- Lets a snake robot's wheel roll forward and stops it from rolling back.
- Datum: the wheel's axle; x rearward, z up, y outward from the outer face of the wheel's arm.
- Ratchet on the wheel: twelve teeth, 7.5 mm tip radius, 6.6 mm root radius, from y = 0.6 to 4.2.
- Seat on the arm: a pad 6 mm long from y = −5 to 0. Its 2.2 mm screw is at x = 23.5, y = −2.5, z = 4.0. The pad slopes up by 5° toward the axle.
- A shoulder 1.5 mm high starts 3 mm behind the screw, where the pad ends, and runs 4.75 mm rearward. Like the pad it spans y = −5 to 0, so its outer side is part of the arm's outer face.
- A 6 mm pivot flange passes below, centred at x = 31, z = 0.
- Thrust when locked: up to 76 N. Forward drag must be slight, as the wheels have no motor.
- Left and right wheels both need one; a single shape for both is welcome. 40 a year.

The blade has to be soft in bending, yet must not buckle under 76 N. Acetal 1.5 mm thick and 3 mm wide, 20.9 mm from screw to tip, buckles at about 109 N. Lifting its tip 1.2 mm over a tooth takes only about 0.9 N. Acetal also slides well on the teeth.

The ratchet lies outboard of the arm, so the thrust runs 2.3 mm outside the shoulder and tries to swivel the pawl on its single screw. A tail 4.75 mm long continues behind the root and bears on the arm's outer face, which stops that. The root itself butts against the shoulder, so the screw doesn't take the thrust.

The part is flat and laser-cut from sheet, hole first, with no bends. Turned over, it serves the other side of the robot.

The part in build123d (millimetres):

```python
"""Pawl. A springy blade beside the arm, with a root for one screw; its tail bears on the arm's outer face, so that the thrust can't swivel it.

Turned over, it serves the other side.

Drawn flat: the origin is the screw hole's centre at half thickness, x runs rearward along the blade, y outward and z up from the pad.
PAWL_SCREW_X and PAWL_TIP count from the arm's pivot, 31 mm behind the axle; ARM_INNER, ARM_OUTER and PAWL_Y count from the robot's middle."""

from math import cos, radians, sin, tan
from build123d import *

ARM_L = 31
ARM_INNER = 24
ARM_OUTER = 29
BOSS_D = 9.5
TOOTH_ROOT = 6.6
PAWL_T, PAWL_W, PAWL_Y, PAWL_SLOPE, PAWL_BITE = 1.5, 3, 31.3, 5, 20  # the tyre skids before the blade buckles
PAWL_GAP, PAWL_PRELOAD = 0.4, 0.25
PAWL_SCREW_X = -7.5
PAWL_ROOT_L = 6
PAWL_HOLE = 2.3
PAWL_STOP_L = BOSS_D / 2  # the shoulder, and the pawl's tail beside it, which passes above the pivot's counterbore
PAWL_REST = TOOTH_ROOT * cos(radians(PAWL_BITE)) - PAWL_GAP * tan(radians(PAWL_BITE))  # the tooth's back under the tip
PAWL_TIP = (TOOTH_ROOT * sin(radians(PAWL_BITE)) + PAWL_GAP - ARM_L, PAWL_REST - PAWL_PRELOAD)
PAWL_L = (PAWL_SCREW_X - PAWL_TIP[0]) / cos(radians(PAWL_SLOPE))
ARM_MIDDLE = (ARM_INNER + ARM_OUTER) / 2
PAWL_OUTLINE = [(PAWL_ROOT_L / 2, -3), (PAWL_ROOT_L / 2, ARM_OUTER - ARM_MIDDLE), (PAWL_ROOT_L / 2 + PAWL_STOP_L, ARM_OUTER - ARM_MIDDLE),
                (PAWL_ROOT_L / 2 + PAWL_STOP_L, PAWL_Y - ARM_MIDDLE + PAWL_W / 2), (-PAWL_L, PAWL_Y - ARM_MIDDLE + PAWL_W / 2),
                (-PAWL_L, PAWL_Y - ARM_MIDDLE - PAWL_W / 2), (-PAWL_ROOT_L / 2 - 1, PAWL_Y - ARM_MIDDLE - PAWL_W / 2),
                (-PAWL_ROOT_L / 2, PAWL_Y - ARM_MIDDLE - PAWL_W / 2 - 1), (-PAWL_ROOT_L / 2, -3)]

with BuildPart() as pawl:
    with BuildSketch():
        Polygon(*PAWL_OUTLINE, align=None)
        Circle(PAWL_HOLE / 2, mode=Mode.SUBTRACT)
    extrude(amount=PAWL_T / 2, both=True)

result = pawl.part
```
